Between a robot's base reducer and the turret that turns on it, this piece passes on 1,225 N m of peak torque and about 1.5 kN m of tilting. The reducer's flange, 222 mm across, has eight 9 mm through holes on a 204 mm circle from 11.25° on, 36 mm deep under the heads, and a 182 mm pilot that rises 24 mm above the flange and must still enter the turret by 6 mm or more; the turret can be screwed down from above only at 42, 138, 160, 200, 228, 249, 270, 291 and 312° on the same circle, with M8 screws. It is clamped between the two with its rim in the open, and 1,500 are needed a year.

Some of the reducer's holes lie where no driver reaches from the turret's side, so the joint is made twice: eight M8 screws come up from below, and nine go down from above. A plain ring with 17 threads does that. C45 is strong enough for the threads, and it is turned from tube, then drilled and tapped in a jig, and blackened, as its rim stays in the open.

The bore follows the 182 mm pilot and the outside the 222 mm flange, leaving 7 mm of steel inside each thread and 5 mm outside it. The closest two holes are 14.7 mm apart. At 16 mm thick it gives the screws 14 to 15 mm of thread and leaves 8 mm of pilot for the turret.

With some 25 kN in each lower screw, friction holds 8 × 25,000 × 0.12 × 0.102 = 2.4 kN m, twice the peak.

The model, in FreeCAD:

```python
"""J1 case ring. Z = 0 is the underside of the robot's base: the ring lies on the reducer's flange at 264, and the turret on the ring at 280."""

import FreeCAD as App
import Part
from FreeCAD import Vector
from math import cos, radians, sin


def polar(radius, angle):
    return radius * cos(radians(angle)), radius * sin(radians(angle))


def ring_of(count, circle, start=0):
    return [polar(circle / 2, start + 360 * k / count) for k in range(count)]


def stepped(start, top, outside, inside, lead):
    """The half section of a turned piece, with every outside corner chamfered."""
    r, bore = outside / 2, inside / 2
    return [
        (bore + lead, start), (r - lead, start),
        (r, start + lead), (r, top - lead),
        (r - lead, top), (bore + lead, top),
        (bore, top - lead), (bore, start + lead),
    ]


def spin(corners):
    """Revolves an outline of (radius, z) about the z axis."""
    points = [Vector(r, 0, z) for r, z in corners]
    face = Part.Face(Part.makePolygon(points + points[:1]))
    return face.revolve(Vector(0, 0, 0), Vector(0, 0, 1), 360)


PILOT, OUTSIDE, FLANGE = 182, 222, (7, 52)
J1_FACE, CASE_RING = 212, 16
TURRET_FACE = J1_FACE + FLANGE[1] + CASE_RING
J1_RING_SCREWS = ring_of(8, 204, 11.25)
J1_CASE_SCREWS = [polar(102, a) for a in (42, 138, 160, 200, 228, 249, 270, 291, 312)]
J1_CASE_RING = stepped(TURRET_FACE - CASE_RING, TURRET_FACE, OUTSIDE, PILOT, 1)
# M8 threads, right through the ring
J1_CASE_RING_CUTS = [
    Part.makeCylinder(8 / 2, CASE_RING + 2, Vector(x, y, TURRET_FACE - CASE_RING - 1))
    for x, y in J1_CASE_SCREWS + J1_RING_SCREWS
]

ring = spin(J1_CASE_RING).cut(J1_CASE_RING_CUTS)

result = ring
Part.show(result)
```
